- Two of these hold a sensor housing above a robot's hatch, one at each end.
- Datum: the hatch's top face, below the housing's centre.
- Housing: 170 mm long, 40 mm deep, from 11 to 55 mm above the hatch. It holds a compass, so nothing magnetic.
- Each end face of the housing has two M3 threads, 21 mm up and 18 mm apart.
- The hatch has M3 nuts 62 mm from the centre, also 18 mm apart.
- Screws in the housing's underside, 35 mm from the centre, must stay clear.
- The housing weighs about 0.4 kg; allow 40 N for knocks in any direction.
- Outdoors, in rain. 40 pieces a year.

An L of 2 mm sheet joins the two faces with one bend. 5052-H32 isn't magnetic, bends at an inside radius of 2 mm and is anodised against rain. Laser and brake need no tooling of their own.

The hatch's nuts lie under the housing, so the foot points inward. It is 36 mm long and ends 51 mm from the centre, clear of the housing's own screws. Its screws go in before the housing is set between the uprights.

The bracket is 48 mm wide, 4 mm more than the housing on each side, and its upright is 52 mm high. A push from above goes straight into the hatch. If one bracket takes all 40 N from below, 24 mm outboard of its nuts, the foot sees 960 N mm there on a section modulus of 27.5 mm³, or 35 MPa. A lengthwise knock at the housing's top, 55 mm up, is harder: on one bracket alone it gives 2200 N mm, or 80 MPa. 5052-H32 yields at 160 MPa or more, so the foot holds.

The part in build123d (millimetres):

```python
"""Module bracket."""

from build123d import *

CLEARANCE = {2.5: 2.9, 3: 3.4, 4: 4.5, 6: 6.6}
PANEL_T = 2
MODULE_W = 170
MODULE_D = 40
BRACKET_FOOT, BRACKET_H, BRACKET_SCREWS, BRACKET_SCREW_X, BRACKET_SCREW_Z = 36, 52, 18, 62, 21
ALONG_X = Rot(0, 90, 0)


def drilled(places, d, depth=None):
    with Locations(*places):
        Hole(d / 2, depth)


def bent(plane, points, t):
    """Section of a bent sheet whose middle runs through points; the inside radius is one thickness."""
    with BuildSketch(plane) as section:
        with BuildLine():
            FilletPolyline(*points, radius=1.5 * t)
        trace(line_width=t)
    return section.sketch


upright = (MODULE_W + PANEL_T) / 2
section = bent(Plane.XZ, [(upright + PANEL_T / 2 - BRACKET_FOOT, PANEL_T / 2), (upright, PANEL_T / 2), (upright, BRACKET_H)], PANEL_T)
with BuildPart() as bracket:
    extrude(section, MODULE_D / 2 + 4, both=True)
    for y in (-BRACKET_SCREWS / 2, BRACKET_SCREWS / 2):
        drilled([Pos(BRACKET_SCREW_X, y), Pos(upright, y, BRACKET_SCREW_Z) * ALONG_X], CLEARANCE[3])

result = bracket.part
```
